Close the gear side of a robot's wrist so that it holds oil and passes a leak test, with blasting grit flying outside; 1,500 a year. The joint face is bounded by arcs of 121 mm radius about the wrist axis, 116 mm about a point 190 mm behind it, and 78 mm about a point 296 mm behind and 8 mm below, with 14 M6 threads about 8 mm inside the edge and a gasket pressed to 0.8 mm. A 202 mm wheel on the wrist axis, a 178 mm gear 182 mm behind it and a 62 mm pinion stand up to 23.5 mm out of that face, and oil is filled and drained here through two G1/2 plugs.

The cover carries no bearing. It needs a flat rim, a tight skin and as little weight as possible at the end of the arm. A gravity die casting in A356, machined and painted, gives that, and 1,500 a year justifies the die.

- **Depth:** the crown is 29 mm high and 5 mm thick. With the gasket, its inside lies 24.8 mm from the joint, which clears the gear set by 1.3 mm.
- **Side walls:** about 7.5 mm, thicker than the crown, because the 11 mm pockets for the screw heads cut into them and must not break through.
- **Rim:** 9 mm thick, with 6.2 mm left under each M6 head, so that it presses the gasket evenly between screws up to 104 mm apart.
- **Outside:** two raised bands, 49 mm wide at the foot and 3 mm high, stiffen the crown. Two 36 mm bosses give the plugs their thread.

Small shrink voids may remain in the casting, so the leak test matters.

CAD program (build123d, mm):

```python
"""Wrist gear cover.

The origin is on the wrist axis, x forward and z up. The wrist's joint face is at y = -148, and the cover stands out of it toward -y.
"""

import math
from collections import namedtuple
from functools import cache
from build123d import *

STOCK = 3  # machining stock on castings
LEAD = 0.6  # lead-in chamfer of seats and shaft ends
DRILL_POINT = 140
GASKET_GAP = 0.8
PITCH = {3: 0.5, 4: 0.7, 5: 0.8, 6: 1, 8: 1.25, 10: 1.5, 12: 1.75, 16: 2, 30: 2, 13.16: 1.337, 20.96: 1.814, 26.44: 1.814}
G_HALF = 20.96
Facing = namedtuple("Facing", "name side at outline width above", defaults=(0, STOCK + 1))
Seat = namedtuple("Seat", "name side at depth d cored centre fit", defaults=(0, (0, 0), True))
Holes = namedtuple("Holes", "name side at points d depth thread sink", defaults=(0, None))


def polar(radius, angle, centre=(0, 0)):
    return centre[0] + radius * math.cos(math.radians(angle)), centre[1] + radius * math.sin(math.radians(angle))


def oblong(u0, u1, v0, v1, r):
    return [(u1 - r, v0 + r, r), (u1 - r, v1 - r, r), (u0 + r, v1 - r, r), (u0 + r, v0 + r, r)]


def grown(outline, by):
    return [(u, v, r + by) for u, v, r in outline]


def arcs(outline):
    """Start, middle and end of the arc on each circle of an outline."""
    normals = [math.degrees(math.atan2(b[1] - a[1], b[0] - a[0]) - math.acos((a[2] - b[2]) / math.dist(a[:2], b[:2])))
               for a, b in zip(outline, outline[1:] + outline)]
    spans = [(come, (go - come) % math.copysign(360, c[2])) for c, come, go in zip(outline, normals[-1:] + normals, normals)]
    return [[polar(c[2], come + span * part, c) for part in (0, 0.5, 1)] for c, (come, span) in zip(outline, spans)]


GEAR_JOINT = -148
GEAR_CHEEK = [(0, 0, 121), (-190, 0, 116), (-296, -8, 78), (-190, 0, 116)]
GEAR_COVER_SPOTS = [*[polar(113, a) for a in (-80, -40, 0, 40, 80)], (-62, 111), (-140, 109), (-218, 104), (-312.7, 61.5), (-366, -8), (-318, -74), (-218, -104), (-140, -109), (-62, -111)]
GEAR_COVER_SCREWS = Holes("screw holes", "-Y", GEAR_JOINT - 7, GEAR_COVER_SPOTS, 6.6, 8, sink=(11, 26))
GEAR_COVER_HEIGHT = 29
GEAR_COVER_TOP = GEAR_JOINT - GASKET_GAP - GEAR_COVER_HEIGHT
GEAR_COVER_PLUGS = Holes("oil plug threads", "-Y", GEAR_COVER_TOP - 5, [(-96, 70), (-318, 24)], G_HALF, 12, 12, (30, 5))
GEAR_COVER_CUTS = [Facing("joint face", "+Y", GEAR_JOINT - GASKET_GAP, grown(GEAR_CHEEK, 2), 20), GEAR_COVER_SCREWS, GEAR_COVER_PLUGS]


def point(axis, at, spot=(0, 0)):
    u, v = spot[:2]
    return Vector({"X": (at, u, v), "Y": (u, at, v), "Z": (u, v, at)}[axis[-1]])


def outward(side):
    return point(side, -1 if side[0] == "-" else 1)


def across(axis, at):
    return {"X": Plane.YZ.offset(at), "Y": Plane.XZ.offset(-at), "Z": Plane.XY.offset(at)}[axis[-1]]


def on(side, at, spot=(0, 0), turn=0):
    """The place on a face whose z points out of that side."""
    return Plane(point(side, at, spot), x_dir=point(side, 0, (1, 0)), z_dir=outward(side)).location * Rot(0, 0, turn)


def heads(holes, lift=0):
    """The places of the screws in a pattern of holes, lift above its face."""
    return [on(holes.side, holes.at, spot) * Pos(0, 0, lift) for spot in holes.points]


def sketch(axis, at, outline):
    with BuildSketch(across(axis, at), mode=Mode.PRIVATE) as drawn:
        if len(outline) == 1:
            with Locations(outline[0][:2]):
                Circle(outline[0][2])
        else:
            bows = arcs(outline)
            with BuildLine():
                for bow, following in zip(bows, bows[1:] + bows):
                    ThreePointArc(*bow)
                    Line(bow[2], following[0])
            make_face()
    return drawn.sketch


def pad(axis, outline, levels, mode=Mode.ADD, places=(Pos(),)):
    """A drafted pad or pocket through levels (place along the axis, inset of the outline, edge radius)."""
    with BuildPart(mode=Mode.PRIVATE) as lump:
        loft([sketch(axis, at, grown(outline, -inset)).face() for at, inset, _ in levels], ruled=True)
        for at, _, radius in levels:
            if radius:
                fillet([e for e in lump.edges() if all(abs((e @ t).dot(outward(axis)) - at) < 1e-3 for t in (0, 0.5))], radius)
    add([place * lump.part for place in places], mode=mode)


def spun(profile):
    """A solid of revolution about Z through (radius, z) or (radius, z, corner radius)."""
    with BuildPart(mode=Mode.PRIVATE) as lump:
        with BuildSketch(Plane.XZ) as half:
            with BuildLine():
                Polyline([p[:2] for p in profile], close=True)
            make_face()
            for r, z, radius in (p for p in profile if len(p) > 2):
                fillet(half.vertices().sort_by_distance((r, z, 0))[0], radius)
        revolve(axis=Axis.Z)
    return lump.part


def barrel(axis, profile, centres=((0, 0),), mode=Mode.ADD):
    """A revolved feature along an axis, at each centre."""
    solid = spun(profile)
    add([on(axis, 0, centre, 37) * solid for centre in centres], mode=mode)


def boss(axis, d, root, top, centres=((0, 0),), mode=Mode.ADD):
    """A round boss or cored hole, d across at its top, with three degrees of draft."""
    barrel(axis, [(0, root), (d / 2 + abs(top - root) / 20, root), (d / 2, top, 2), (0, top)], centres, mode)


def tap_drill(d):
    return round((d - PITCH[d]) * 20) / 20


def point_length(d):
    """Drills over 25 mm are flat-ended."""
    return d / 2 / math.tan(math.radians(DRILL_POINT / 2)) * (d <= 25)


def hole_profile(holes):
    r = holes.d / 2
    core = tap_drill(holes.d) / 2 if 0 < holes.thread < holes.depth else r
    mouth = [(0, holes.sink[1]), (holes.sink[0] / 2, holes.sink[1]), (holes.sink[0] / 2, 0), (r, 0)] if holes.sink else [(0, 0.5), (r, 0.5)]
    step = [(r, -holes.thread), (core, -holes.thread)] if core < r else []
    return mouth + step + [(core, -holes.depth), (0, -holes.depth - point_length(2 * core))]


def cutters(f):
    """What a machined feature takes away."""
    if isinstance(f, Holes):
        drill = spun(hole_profile(f))
        return [place * drill for place in heads(f)]
    if isinstance(f, Seat):
        r = f.d / 2
        mouth = [(r + LEAD + 0.2, 0.2), (r, -LEAD)] if f.fit else [(r, 0.2)]
        return [on(f.side, f.at, f.centre, 23) * spun([(0, 0.2), *mouth, (r, -f.depth), (0, -f.depth)])]
    if len(f.outline) == 1 and f.width:
        r = f.outline[0][2]
        return [on(f.side, f.at, f.outline[0], 23) * spun([(r - f.width, 0), (r, 0), (r, f.above), (r - f.width, f.above)])]
    floor = sketch(f.side, f.at, f.outline)
    if "groove" in f.name and f.width:
        floor -= sketch(f.side, f.at, grown(f.outline, -f.width))
    return [extrude(floor, f.above, dir=outward(f.side), mode=Mode.PRIVATE)]


def machine(features):
    """Cuts faces, then seats, then holes from the piece that is being built."""
    for kind in (Facing, Seat, Holes):
        if solids := [solid for f in features if isinstance(f, kind) for solid in cutters(f)]:
            add(solids, mode=Mode.SUBTRACT)


def cover_shell(outline, face, way, height, rim, wall):
    """A crowned cover across Y on a joint face, with stock on its rim."""
    pad("Y", outline, [(face - way * STOCK, 0, 0), (face + way * 9, 0.6, 2)])
    pad("Y", outline, [(face + way * 6, rim - 8, 0), (face + way * height, rim - 6, min(height - 10, 11))])
    pad("Y", outline, [(face - way * (STOCK + 1), rim - 1, 0), (face + way * (height - wall), rim + 1, 3)], Mode.SUBTRACT)


@cache
def gear_cover_body():
    with BuildPart() as body:
        cover_shell(GEAR_CHEEK, GEAR_JOINT - GASKET_GAP, -1, GEAR_COVER_HEIGHT, 16.5, 5)
        for rear, front in ((-280, -110), (0, 80)):  # ribs
            pad("Y", oblong(rear, front, -26, 26, 10), [(GEAR_COVER_TOP + 2, 0, 0), (GEAR_COVER_TOP - 3, 4, 2)])
        boss("Y", 36, GEAR_COVER_TOP + 3, GEAR_COVER_PLUGS.at - STOCK, GEAR_COVER_PLUGS.points)
    return body.part


with BuildPart() as cover:
    add(gear_cover_body())
    machine(GEAR_COVER_CUTS)

result = cover.part
```
